- Stiffens the front wall of a clear electronics box above its cable opening.
- Wall: 4 mm acrylic. The opening reaches from 88 mm right to 108 mm left of the wall's middle, and leaves a web only 23 mm high above it.
- The web gets pushed by hands when the lid is taken off and cables are laid in.
- Behind the wall, a round post stands 96 to 106 mm right of the middle, and a metal plate begins 111 mm to the left.
- The lid lies on the wall's top edge. The opening itself must stay clear.
- The wall can be drilled. One a year.

An acrylic web 23 mm high and 4 thick, almost 200 mm long, bends and cracks easily when pushed. I back it with a strip of 4.76 mm 6061. At 18 mm height the strip has I = 162 mm⁴ against the web's 123, and aluminium is about 23 times as stiff as acrylic, so the strip is some 30 times as stiff as the web.

Its lower edge is level with the opening's upper edge, and 5 mm stay free under the lid. It runs from 90 mm right to 110 mm left of the middle. That covers the opening with 2 mm over at each end, and clears the post by 6 mm and the plate by 1. The corners of the opening gain little from it.

Four M4 threads, 44 mm apart, take screws through the wall, so no loose nuts are needed inside. The outline is laser-cut, and the threads are made in a jig.

The model, in CadQuery:

```python
"""Front strip. x = 0 is the wall's middle and +x its left, seen from inside the box; y = 0 is the wall's inner face; z counts from the ground, with the wall's top edge at 410."""

import cadquery as cq

T5 = 4.76
STRIP_SCREWS, STRIP_Z = (-66, -22, 22, 66), 396

strip = (
    cq.Workplane("XZ")
    .center(10, STRIP_Z)
    .rect(200, 18)
    .extrude(-T5)
    .edges("|Y")
    .fillet(2)
)

# tapped M4 holes, drawn at the thread's full diameter
holes = (
    cq.Workplane("XZ")
    .pushPoints([(x, STRIP_Z) for x in STRIP_SCREWS])
    .circle(4 / 2)
    .extrude(-T5)
)

result = strip.cut(holes)
```
